Inside a cable gland, this part has to seal and grip a round cable of 10 to 14 mm that the fitter threads through by hand. It stands on a ledge with a 15 mm bore: the first 1.5 mm above the ledge is a closed recess that widens from 19.0 to 19.2 mm, and the next 11 mm lies between twelve plastic fingers, 19.2 mm across inside at their roots and 19.4 mm at their tips, which a nut bends inward until the tips leave about 14 mm. Yearly 100,000 are needed, to withstand water jets, oil and coolant from −25 to +100 °C and a cable pull of 100 N.

A plain tube is enough, because the fingers do the shaping. It is compression moulded in NBR, which stands oil and coolant; 100 °C is near the limit of ordinary grades and remains to be tested.

The bore of 14.2 mm lets a 14 mm cable through the open gland. The wall is 2.6 mm, so fingers closed to 14 mm bring the bore to 14 − 2 × 2.6 = 8.8 mm or less at their tips, tight on a 10 mm cable.

Water can also creep round the outside and through the slots between the fingers. The outside is therefore 19.4 mm, 0.4 mm more than the floor of the closed recess, and the foot seals there. This narrows the bore at the foot to √(19.0² − 19.4² + 14.2²) = 13.65 mm, so a 14 mm cable has to be pushed through the last bit; that is to be tested too. At 12.3 mm long, the tube ends 0.2 mm below the fingertips.

CAD program (OpenSCAD, mm):

```openscad
// Gland sleeve.

$fn = 96;

FINGER_D = 21.2;
FINGER_T = 0.9;
SLEEVE_BORE = 14.2;
SLEEVE_L = 12.3;
CHAMFER = 0.3;

r = FINGER_D / 2 - FINGER_T;

rotate_extrude()
    polygon([
        [SLEEVE_BORE / 2, 0],
        [r, 0],
        [r, SLEEVE_L - CHAMFER],
        [r - CHAMFER, SLEEVE_L],
        [SLEEVE_BORE / 2, SLEEVE_L]
    ]);
```
